On each side of a toy arm's gripper, one of these plates joins the gripper's deck to the two pairs of links that carry it.

Datum: the lower axle's centre, seen from the side.

- Two axles of 4.75 mm turn in the part: one at the datum, one 3.9 mm behind and 27.7 mm above it.
- Links lie flat against the outer face, pressed on with 5 N at each axle. Their ends are round, 9.5 mm in radius.
- The deck's tenon is 17 mm long and 3 mm thick, through the part. Its middle is 25 mm ahead and 6.5 mm up.
- At full opening, a jaw link 11.3 to 14.3 mm up must come to rest on the part's front edge, 39 mm ahead, with about 6 N.
- Gripper and load turn the pair about the axles with 0.1 N m.
- 40,000 a year; left and right must be interchangeable.

The loads are small. The 0.1 N m over 28 mm puts 3.6 N on each axle with the links level, shared by two plates. So 3 mm plywood does, routed flat, and with nothing on either face one shape serves both sides.

Round the axle holes the plate has radii of 9 and 9.5 mm. That gives the links nearly a full face to rub on, which is what makes the ring pressure useful as friction. The holes are 5.0 mm, for free running.

A nose reaches forward to the deck. Its mortise is 18 x 3.2 mm, which includes room for the cutter's corner radius, and about 5 mm of wood surrounds it. The nose ends 40 mm ahead in a 5 mm round. At the jaw link's height that round has fallen back to 39 mm, where the link has to stop.

CAD program (build123d, mm):

```python
"""Cheek."""

from math import asin, atan2, cos, hypot, radians, sin
from build123d import *

PLY = 3
SLOT = 3.2  # glued slot for one sheet
INSIDE_R, CORNER_ROOM = 0.8, 0.4  # a slot's corners are routed round, not die-cut square, and it runs on past what it takes
RUN_HOLE = 5
PIVOT_GAP = 28
HUB_R = 9.5
WRIST_PITCH = 8
UPPER_EYE = (PIVOT_GAP * sin(radians(WRIST_PITCH)), PIVOT_GAP * cos(radians(WRIST_PITCH)))
CHEEK = [(0, 0, 9), (*UPPER_EYE, HUB_R), (-18.5, 16.5, -3), (-35, 8.5, 5), (-34, 3, 4), (-12, -4, -3)]
DECK_Z, DECK_TENON_Y, DECK_TENON_L = 5, -25, 17


def outline(circles):
    """A face whose edge runs anticlockwise round circles (x, y, r), with straight tangents between them.
    A positive r is a round, a negative one a hollow, 0 a corner."""
    tangents = []
    for (x0, y0, r0), (x1, y1, r1) in zip(circles, circles[1:] + circles[:1]):
        heading = atan2(y1 - y0, x1 - x0) - asin((r1 - r0) / hypot(x1 - x0, y1 - y0))
        out = Vector(sin(heading), -cos(heading))
        tangents.append((Vector(x0, y0) + out * r0, Vector(x1, y1) + out * r1))
    with BuildSketch() as shape:
        with BuildLine():
            for (start, end), (onward, _) in zip(tangents, tangents[1:] + tangents[:1]):
                Line(start, end)
                if (onward - end).length > 1e-6:
                    TangentArc(end, onward, tangent=end - start)
        make_face()
    return shape.sketch


def mortise(tenon_length):
    """A closed slot along x."""
    with BuildSketch() as shape:
        RectangleRounded(tenon_length + SLOT - PLY + 2 * CORNER_ROOM, SLOT, INSIDE_R)
    return shape.sketch


with BuildPart() as cheek:
    with BuildSketch():
        add(outline(CHEEK))
        with Locations((0, 0), UPPER_EYE):
            Circle(RUN_HOLE / 2, mode=Mode.SUBTRACT)
        with Locations((DECK_TENON_Y, DECK_Z + PLY / 2)):
            add(mortise(DECK_TENON_L), mode=Mode.SUBTRACT)
    extrude(amount=PLY)

result = cheek.part
```
